Backbone of a coolant quick disconnect socket. Heights run from the ball cage's rear face, positive toward the hose.

- **Plug:** 14.3 mm nose, needs a 14.37 mm seal bore. It may arrive 4 degrees askew, centred by a 14.5 mm ring at -19.2.
- **Valve sleeve:** 14.3 mm, closed face at -9.2; its 16 mm flange stops at +8.6. The plug must be sealed, by a 14 x 1.78 O-ring, before the sleeve has moved 4 mm.
- **Ball cage:** 20.2 mm bore, then M21 x 0.75 from -6.2 to 0; tightened to 5 Nm.
- **Ball keeper:** stops at -8.3, its web then at -13.1. Its spring, 16 mm inside, seats at -8.3.
- **Release sleeve:** 27.1 mm bore, stops at 0; its spring presses there with 10 N.
- **Hose adapter:** front at +11.6, 21.5 mm gland bore from +12.4 to +15.7, M20 x 1 from +16.5 to +23.3; 15 Nm.
- **Stem support:** 16.1 mm spigot, seated at +24.3.
- Water-glycol, 30 bar burst; 560 N pull through the cage.
- 50,000 a year.

One bore has to seal first the valve sleeve and then the plug, so the seal bore and its groove are cut in one chucking. The body is turned from stainless 304 bar and the bore is honed to 14.37 mm.

The O-ring groove has a 17.4 mm floor, which squeezes the ring 13%. It is centred 2.65 mm behind the closed face, so the plug reaches it well before 4 mm.

In front, a guide tube opens to 15.4 mm. With the 14.5 mm ring 6.8 mm ahead, it admits (0.1 + 0.55) / 6.8, or 5.5 degrees, at best, and 3.8 if the nose lies on the wrong side of the ring; that needs a test. The tube is 15.8 mm outside to pilot the keeper spring, which leaves a lip of only 0.2 mm.

A 27 mm flange seats the cage, stops the release sleeve and guides it. Behind it, two flats 24 mm across take a spanner against both tightening torques.

The chamber is 16.2 mm. Its thinnest wall, 1.15 mm at the rear thread relief, sees 3 MPa x 8.1 / 1.15 = 21 MPa at 30 bar.

The part in CadQuery (millimetres):

```python
"""Valve body.

The origin is on the axis, at the guide tube's front rim, with z toward the hose; the ball cage's rear face, from which
the brief counts its heights, is at z = 12.4 (CAGE_SEAT). KEEPER_Z and BODY_Z are heights above the cage's front face.
"""

from math import copysign
import cadquery as cq

EDGE = 0.2
CHAMFER = 0.3
LEAD = 0.5
PLAY = 0.1  # on the diameter of what slides
PITCH, RELIEF, THREAD_LEAD = 1, 2, 0.7  # of the adapter's thread
FINE_PITCH, FINE_RELIEF = 0.75, 1.5  # of the cage's thread; both are stronger than the walls behind them
BORE_D = 14.37
BORE_GROOVE_D = 17.4
BORE_GROOVE_W = 2.1
JOINT_RING, JOINT_GROOVE_W, BREAK = (19, 1.5), 2, 0.1  # squeezed 17%
NOSE_D = 27
CAGE_L = 26.7
CAGE_BORE_D = 20.2
CAGE_THREAD = 21
KEEPER_L = 8.1
KEEPER_Z = 4.5
KEEPER_STROKE = 5.8
GUIDE_D, GUIDE_L, GUIDE_MOUTH_D, GUIDE_LEAD = 15.8, 4.1, 15.4, 1.8  # straightens the plug before it meets the stem; pilots the keeper spring
BODY_Z = KEEPER_Z + KEEPER_L + KEEPER_STROKE - GUIDE_L
SHOULDER_D = 26.3
SHOULDER_END = 19.7
NECK_D = 23.8
NECK_FROM = 21.7
NECK_END = 23.8
SPANNER = 24
CAGE_SEAT, FLANGE_L, PILOT_D, PILOT_END = CAGE_L - BODY_Z, 2, CAGE_BORE_D - PLAY, 6.6
BODY_L, BODY_THREAD, GLAND_D, GLAND_LAND = 36.7, 20, 21.5, 0.9
BORE_GROOVE, VALVE_STOP, CHAMBER_D = 4.8, 21, 16.2
NECK_GAP = 0.2  # the adapter stays clear of the neck, and clamps the stem support on the body's end
FLANGE_END, JOINT_GROOVE = CAGE_SEAT + FLANGE_L, NECK_END + NECK_GAP + GLAND_LAND
GLAND_END = JOINT_GROOVE + JOINT_GROOVE_W + GLAND_LAND


def revolved(profile):
    """Revolves (diameter, z) corners, listed from front to rear, about the axis."""
    points = [(0, profile[0][1]), *[(d / 2, z) for d, z in profile], (0, profile[-1][1])]
    return cq.Workplane("XZ").polyline(points).close().revolve(360, (0, 0, 0), (0, 1, 0))


def groove(floor_d, mouth_d, start, width, edge=0):
    floor, mouth, end = floor_d / 2, mouth_d / 2, start + width
    below = mouth + copysign(edge, floor - mouth)
    if edge:
        opening = [(below, start), (mouth, start - edge), (mouth, end + edge), (below, end)]
    else:
        opening = [(mouth, start), (mouth, end)]
    section = cq.Workplane("XZ").polyline([(floor, start), *opening, (floor, end)]).close()
    return section.revolve(360, (0, 0, 0), (0, 1, 0))


BODY_FRONT = [(GUIDE_D, 0), (GUIDE_D, GUIDE_L), (PILOT_D - 2 * CHAMFER, GUIDE_L), (PILOT_D, GUIDE_L + CHAMFER), (PILOT_D, PILOT_END),
              (CAGE_THREAD, PILOT_END + LEAD), (CAGE_THREAD, CAGE_SEAT), (NOSE_D, CAGE_SEAT), (NOSE_D, FLANGE_END)]
BODY_REAR = [(SHOULDER_D, FLANGE_END), (SHOULDER_D, SHOULDER_END), (NECK_D, NECK_FROM), (NECK_D, NECK_END),
             (GLAND_D - PLAY, NECK_END), (GLAND_D - PLAY, GLAND_END),
             (BODY_THREAD, GLAND_END), (BODY_THREAD, BODY_L - THREAD_LEAD), (BODY_THREAD - 2 * THREAD_LEAD, BODY_L)]
ROUNDED = [(NECK_D, NECK_END), (GLAND_D - PLAY, GLAND_END)]
BODY_BORE = [(GUIDE_MOUTH_D, 0), (BORE_D, GUIDE_LEAD), (BORE_D, VALVE_STOP - EDGE), (BORE_D + 2 * EDGE, VALVE_STOP),
             (CHAMBER_D, VALVE_STOP), (CHAMBER_D, BODY_L - EDGE), (CHAMBER_D + 2 * EDGE, BODY_L)]
FRONT_RELIEF = CAGE_THREAD - 1.5 * FINE_PITCH, CAGE_THREAD, CAGE_SEAT - FINE_RELIEF, FINE_RELIEF
REAR_RELIEF = BODY_THREAD - 1.5 * PITCH, BODY_THREAD, GLAND_END, RELIEF
JOINT_GLAND = JOINT_RING[0], GLAND_D - PLAY, JOINT_GROOVE, JOINT_GROOVE_W, BREAK
BORE_GLAND = BORE_GROOVE_D, BORE_D, BORE_GROOVE, BORE_GROOVE_W, BREAK


def is_rounded(edge):
    return edge.geomType() == "CIRCLE" and any(
        abs(2 * edge.radius() - d) < 1e-3 and abs(edge.Center().z - z) < 1e-3 for d, z in ROUNDED
    )


body = revolved(BODY_FRONT + BODY_REAR).edges().filter(is_rounded).fillet(EDGE)
body = body.cut(revolved(BODY_BORE))
for sizes in (FRONT_RELIEF, REAR_RELIEF, JOINT_GLAND, BORE_GLAND):
    body = body.cut(groove(*sizes))

# spanner flats
flats = (
    cq.Workplane("XY", origin=(0, 0, FLANGE_END))
    .pushPoints([(0, -(NOSE_D + SPANNER) / 4), (0, (NOSE_D + SPANNER) / 4)])
    .rect(NOSE_D, (NOSE_D - SPANNER) / 2)
    .extrude(NECK_FROM - FLANGE_END)
)

result = body.cut(flats)
```
